The metal bar across the chest of a wearable frame needs a cushion on its inside, on the right half. Ten a year.

Measured from the body's middle and the bar's midline:
- The bar is flat and 50 mm high. Its upper edge can dig into the chest when the wearer leans forward.
- A plastic guide covers the first 10 mm from the middle.
- At the outer end, the padding of a leaning upright begins 124 mm out at mid-height; its edge slopes outward by 13° toward the top.
- Two M4 nuts, 8.1 mm across corners, sit on the bar 51 mm out, 10.5 mm above and below the midline. Their screws end 4 mm off the bar and must not be felt. They have to stay within reach of a spanner.
- It is worn over clothing.

The screw ends set the thickness: they stand 4 mm off the bar, so 6 mm of foam leaves them 2 mm below the surface. The foam must be a firm closed-cell grade: a soft one that the chest presses in by a third, 2 mm, would let the ends be felt. Self-adhesive sheet needs no other fixing, and since the bar is flat, the pad is simply cut to outline.

Two 10 mm holes go round the nuts. They clear the 8.1 mm corners, let the foam lie flat and keep the nuts in reach of a 7 mm socket spanner. Such a socket is up to 11 mm across, so it presses the foam back by up to half a millimetre all round; an open-ended spanner does not get in.

The pad is 53 mm high for a 50 mm bar. The extra 3 mm stands above the upper edge, where the chest would meet bare metal. It starts 10.5 mm from the middle, half a millimetre clear of the guide. The outer end is cut at 13° to run beside the upright's padding with a gap of about 0.5 mm, so that the two neither overlap into a ridge nor leave metal showing between them.

The part in CadQuery (millimetres):

```python
"""Right chest lining, seen from the front: x = 0 is the body's middle and the right half lies toward -x, as a mirror image of the left.
The bar's midline is at y = 499 (CHEST_Z). The face at z = 0 lies toward the chest, the other one on the bar."""

import math
import cadquery as cq

STRIP_W = 50
FOAM_T = 6
LEAN, FOOT_X, FOOT_Z = 13, 106, 296  # the uprights lean outward from their feet
CHEST_Z = 499
LINING_LAP = 3
GUIDE_SPAN = (-10, 7)
KEEPER_HOLES = [(-51, -10.5), (-51, 10.5)]


def cos(degrees):
    return math.cos(math.radians(degrees))


def tan(degrees):
    return math.tan(math.radians(degrees))


def upright_x(z, across=0.0):
    """x at height z of a line that runs up the left upright."""
    return FOOT_X + (z - FOOT_Z) * tan(LEAN) + across / cos(LEAN)


def plate(outline, thickness, corner, *holes):
    """A flat piece on z = 0. holes: (centres, diameter)."""
    piece = cq.Workplane("XY").polyline(outline).close().extrude(thickness).edges("|Z").fillet(corner)
    for centres, diameter in holes:
        piece = piece.cut(cq.Workplane("XY").pushPoints(centres).circle(diameter / 2).extrude(thickness))
    return piece


def shifted(centres, at):
    return [(x + at[0], y + at[1]) for x, y in centres]


def bar_lining(z):
    heights = (z - STRIP_W / 2, z + STRIP_W / 2 + LINING_LAP)
    outline = [(0.5 - GUIDE_SPAN[0], h) for h in heights[::-1]] + [(upright_x(h, -STRIP_W / 2 - LINING_LAP - 0.5), h) for h in heights]
    return outline


result = plate([(-x, z) for x, z in bar_lining(CHEST_Z)], FOAM_T, 1, (shifted(KEEPER_HOLES, (0, CHEST_Z)), 10))
```
